When a gripper lands, its lifting tape goes slack, and the springy coil must not climb off its spool. The tape is polished steel, 20 x 0.1 mm, and its full coil is 95.8 mm across, between flanges of 105 mm that stand 21 mm apart. The spool's axis lies 87 mm above a deck with two 4.5 mm holes, 36 and 52 mm to the side away from the leaving tape, whose screws come from below. The tape leaves on the opposite side, over or under the spool. Four spools a robot make 4,000 a year.

A half ring on the side away from the leaving tape guards the coil, whichever way the tape runs off. Its inner radius of 49.5 mm stands 1.6 mm off the full coil, so it doesn't touch in normal running. It also lies 3 mm inside the flanges' rims, so a loosened turn meets the ring before it can get over them.

The ring is 15 mm thick, which leaves 3 mm to each flange and enough material round two M4 threads in the foot's edge. The band is 10 mm deep and runs down into a foot 32 mm wide on the deck.

Acetal is kind to the tape, which rubs along it when slack. Ring and foot are one flat outline, milled from plate, and only the foot needs tapping. A 4 mm cutter gets into the 2 mm corner between band and foot. A laser is no choice here: acetal this thick melts and tapers in the cut, catches fire easily and gives off formaldehyde.

CAD program (CadQuery, mm):

```python
"""Spool keeper."""

import math
import cadquery as cq

PITCH = {3: 0.5, 4: 0.7, 5: 0.8, 6: 1, 8: 1.25, 10: 1.5}
HOIST_DECK_Z = 503
HOIST_Z = 590
KEEPER_R, KEEPER_BAND, KEEPER_T = 49.5, 10, 15  # 1.6 off the full coil, and 3 down between the flanges
KEEPER_FOOT, KEEPER_SCREWS, KEEPER_THREAD = 32, (-52, -36), 12

PILLOW_H = HOIST_Z - HOIST_DECK_Z


def foot_threads(body, spots, size, depth, foot):
    """Blind threads in the edge on which a plate stands, at y = foot; the spots are (z, x)."""
    edge = cq.Workplane("ZX", origin=(0, foot, 0)).pushPoints(spots)
    core = edge.circle((size - PITCH[size]) / 2).extrude(depth + 3)
    thread = edge.circle(size / 2).extrude(depth)
    return body.cut(core).cut(thread)


KEEPER_FEET = ([(KEEPER_T / 2, x) for x in KEEPER_SCREWS], 4, KEEPER_THREAD, -PILLOW_H)


def make_spool_keeper():
    """Half a ring between the spool's flanges: a slack coil springs out against it, and stays under their rims. The origin is on the spool's axis."""
    back = KEEPER_R + KEEPER_BAND
    foot_x = KEEPER_FOOT - back
    a = math.asin(-foot_x / back)  # from -y to where the foot meets the ring
    keeper = (
        cq.Workplane("XY")
        .moveTo(0, back)
        .threePointArc((-back * math.sqrt(0.5), back * math.sqrt(0.5)), (-back, 0))
        .lineTo(-back, -PILLOW_H)
        .lineTo(foot_x, -PILLOW_H)
        .lineTo(foot_x, -back * math.cos(a))
        .threePointArc((-back * math.sin(a / 2), -back * math.cos(a / 2)), (0, -back))
        .lineTo(0, -KEEPER_R)
        .threePointArc((-KEEPER_R, 0), (0, KEEPER_R))
        .close()
        .extrude(KEEPER_T)
        .edges("|Z")
        .filter(lambda e: abs(e.Center().y) > 1)
        .fillet(2)
    )
    return foot_threads(keeper, *KEEPER_FEET)


result = make_spool_keeper()
```
